A spraying drone's flight controller (72 x 46 mm), power module (54 x 34 mm) and radio receiver (46 x 30 mm), 148 g together, need a flat place to be taped down, above a hexagonal well, 201 mm across flats inside, that holds the power board. Six M3 threaded bosses, level with the well's rim, stand on a radius of 121 mm round its centre, one at each corner of the hexagon, and midway between them low screw heads stand up, beginning 119 mm from the centre. Cables must pass between the well and the units from any side; the space is covered but can get damp, and 3,000 are needed a year.

The load is only 148 g, so what matters is a flat surface and ways for the cables. A laser-cut sheet of 5052 aluminium, 1.5 mm thick, gives both with no tool to pay for, and anodising protects it from damp.

The plate is a hexagon 224 mm across flats, so it reaches at least 11 mm past the well's inner edge all round. Its corners point at the six bosses, where 3.4 mm holes take the screws with some 5 mm of metal left outside them.

Six slots of 46 x 24 mm lie on a radius of 88 mm, one in front of each screw. They start 76 mm from the centre, which leaves the middle whole for the three units side by side, and a plug can drop through the nearest slot. About 45 mm of sheet remains between neighbouring slots. The corners are rounded to 10 mm.

The model, in CadQuery:

```python
"""Deck."""

import math
import cadquery as cq

M3_CLEAR = 3.4
DECK_SCREW_R = 121
DECK_FLAT, DECK_T, DECK_SLOT_R = 112, 1.5, 88

result = (
    cq.Workplane("XY")
    .polygon(6, 2 * DECK_FLAT / math.cos(math.radians(30)))
    .extrude(DECK_T)
    .edges("|Z")
    .fillet(10)
    .faces(">Z")
    .workplane(origin=(0, 0, DECK_T))
    .polarArray(DECK_SCREW_R, 0, 360, 6)
    .hole(M3_CLEAR)
    .faces(">Z")
    .workplane(origin=(0, 0, DECK_T))
    .polarArray(DECK_SLOT_R, 0, 360, 6)
    .slot2D(46, 24, 90)
    .cutThruAll()
)
```
